On each of a drone's two booms, the tail boom must come off by hand and return to the same place (one tail joins both tail booms, so neither can turn in its coupling), so a coupling's fixed half must join a carbon spine, 22 mm outside and 18 mm inside, to the tail's male cone. From the centre of the joint face, whose axis rises 1.8° aft, the level spine's axis lies 4 mm lower, its end 24 mm ahead and a 3 mm cross pin 49 mm ahead; the cone is 40 mm across at the face, tapers 1 in 5.5 and reaches 20 mm in, and two latch keepers, above and below, each need an M3 thread 12 mm ahead. A motor plate rests 9 mm above the centre, with two M3 screws 39 mm ahead and 23 mm apart, and brings 38 N; the boom's 1.2 mm shell, 48 mm across, ends 18 mm ahead; the tail brings 23 N m and a servo lead through the middle, and 240 are needed a year.

The taper decides how truly the tail sits, so the part is turned, from 7075-T6, which also holds the small M3 threads well. Anodising separates it from the carbon.

The female taper is 22 mm deep, 2 mm more than the cone, so the cone seats on its flank and not on its nose. The collar round it is 48 mm across, which leaves at least 4 mm of wall and room for the keepers' threads. Ahead of it, a step 45.2 mm across fits inside the boom's shell.

The spine lies level while the joint axis rises 1.8°, so the front is milled on an angle plate into a neck 31 mm wide and 27 mm high. Its flat top carries the motor plate. The spine is glued 38 mm deep, up to a shoulder, and pinned through its neutral axis. Beyond the shoulder an 18 mm bore opens into the taper, for the servo lead.

The part in build123d (millimetres):

```python
"""Coupling socket. Its neck reaches under the rear motor's plate, which is screwed to it. The spine is bonded in it up to a shoulder, and pinned.
The origin is the centre of the joint face, with z aft along the joint's axis and x down. Constants such as BOOM_Z and ROTOR_X are places in the level drone, x aft and z up"""

from build123d import *

CUT = Mode.SUBTRACT
X, Y, Z = Vector(1, 0, 0), Vector(0, 1, 0), Vector(0, 0, 1)
SIDE = Plane(origin=(0, 0, 0), x_dir=X, z_dir=-Y)  # sketches in x and z
BOOM_Z = 388
ROTOR_X = 570
MOTOR_Z = 400
SPINE_D = 22
SPINE_BORE = 18
SPINE_Z = 384
SPINE_SPAN = (-640, 623)
SOCKET_GRIP = 38
SEAT_X = 38
SEAT_Y = 11.5
SOCKET_PIN = 598
CROSS_PIN = (3, 30)
JOINT_X = 647
TAIL_RISE = 1.8
JOINT_R = 24
LATCH_SCREWS = (-12, 12, 30)
TAIL_AXIS = Pos(JOINT_X, 0, BOOM_Z) * Rot(Y=-TAIL_RISE)


def along(at, way, x_dir=None):
    """A place whose z points the given way."""
    return Plane(origin=at, x_dir=x_dir, z_dir=way).location


def spot(place, *point):
    return (place * Pos(*point)).position


def heading(place, way):
    return spot(place, way) - place.position


def outline(points):
    """A flat face through corners (x, y) or (x, y, radius)."""
    face = Face(Wire.make_polygon([p[:2] for p in points]))
    for p in points:
        if len(p) > 2 and p[2]:
            face = face.fillet_2d(p[2], [face.vertices().sort_by_distance((p[0], p[1], 0))[0]])
    return face


def prism(shape, low, high, mode=Mode.ADD, plane=Plane.XY, grow=0):
    """Extrudes an outline between two heights over a plane."""
    face = shape if isinstance(shape, Face) else outline(shape)
    if grow:
        face = Face(face.outer_wire().offset_2d(grow))
    extrude(plane.offset(low) * face, high - low, dir=plane.z_dir, mode=mode)


def block(x0, x1, y0, y1, z0, z1, mode=Mode.ADD, place=Location()):
    with Locations(place * Pos((x0 + x1) / 2, (y0 + y1) / 2, (z0 + z1) / 2)):
        Box(abs(x1 - x0), abs(y1 - y0), abs(z1 - z0), mode=mode)


def boss(diameter, at, way, length, mode=Mode.ADD):
    with Locations(along(at, way) * Pos(Z=length / 2)):
        Cylinder(diameter / 2, length, mode=mode)


def hole(diameter, at, way, depth):
    boss(diameter, at, way, depth, CUT)


def countersink(diameter, at, way):
    with Locations(along(at, way) * Pos(Z=diameter / 4)):
        Cone(diameter / 2, 0, diameter / 2, mode=CUT)


def turned(profile, mode=Mode.ADD):
    """Revolves corners (diameter, z) about z."""
    revolve(SIDE * outline([(p[0] / 2, *p[1:]) for p in profile]), Axis.Z, mode=mode)


LEAD_IN = 0.5
SEAT_TOP = MOTOR_Z - 3 - SPINE_Z
SEAT = ((-15.5, -14, 13), (15.5, -14, 13), (15.5, SEAT_TOP, 0.5), (-15.5, SEAT_TOP, 0.5))


def plate_threads(place, z):
    for side in (-1, 1):
        for diameter, depth in ((3, 5.8), (2.5, 7)):
            hole(diameter, spot(place, side * SEAT_Y, SEAT_TOP, z), heading(place, -Y), depth)


BOOM_KEEPER = Pos(Z=JOINT_R)
LATHE = Rot(Y=90)  # lays a turned piece along x
SOCKET_PROFILE = ((0, -63), (41, -63), (41, -32), (45.2, -32), (45.2, -17), (2 * JOINT_R, -17), (2 * JOINT_R, 0), (40, 0), (36, -22), (0, -22))


def latch_holes(diameter, seat, screws, back, turns=(0, 180)):
    for turn in turns:
        for x in screws:
            hole(diameter, spot(back * Rot(X=turn) * seat, x, 0, 1), heading(back * Rot(X=turn) * seat, -Z), 10)


SOCKET_MOUTH, SOCKET_NECK = SPINE_SPAN[1] - SOCKET_GRIP, 32
SPINE_IN_SOCKET = (TAIL_AXIS * LATHE).inverse() * along((SOCKET_MOUTH, 0, SPINE_Z), X, Y)

mouth, aft = SPINE_IN_SOCKET.position, heading(SPINE_IN_SOCKET, Z)
with BuildPart() as part:
    turned(SOCKET_PROFILE)
    block(-40, 40, -40, 40, -10, SOCKET_NECK, CUT, SPINE_IN_SOCKET)
    prism(SEAT, 0, SOCKET_NECK + 1, plane=Plane(SPINE_IN_SOCKET))
    hole(SPINE_D + 0.25, mouth, aft, SOCKET_GRIP)
    hole(SPINE_BORE, mouth, aft, SOCKET_GRIP + 5)
    countersink(SPINE_D + 0.25 + 2 * LEAD_IN, mouth, aft)
    hole(CROSS_PIN[0] + 0.05, spot(SPINE_IN_SOCKET, -20, 0, SOCKET_PIN - SOCKET_MOUTH), Y, 40)
    plate_threads(SPINE_IN_SOCKET, ROTOR_X + SEAT_X - SOCKET_MOUTH)
    latch_holes(3, BOOM_KEEPER, LATCH_SCREWS[:1], LATHE.inverse())

result = part.part
```
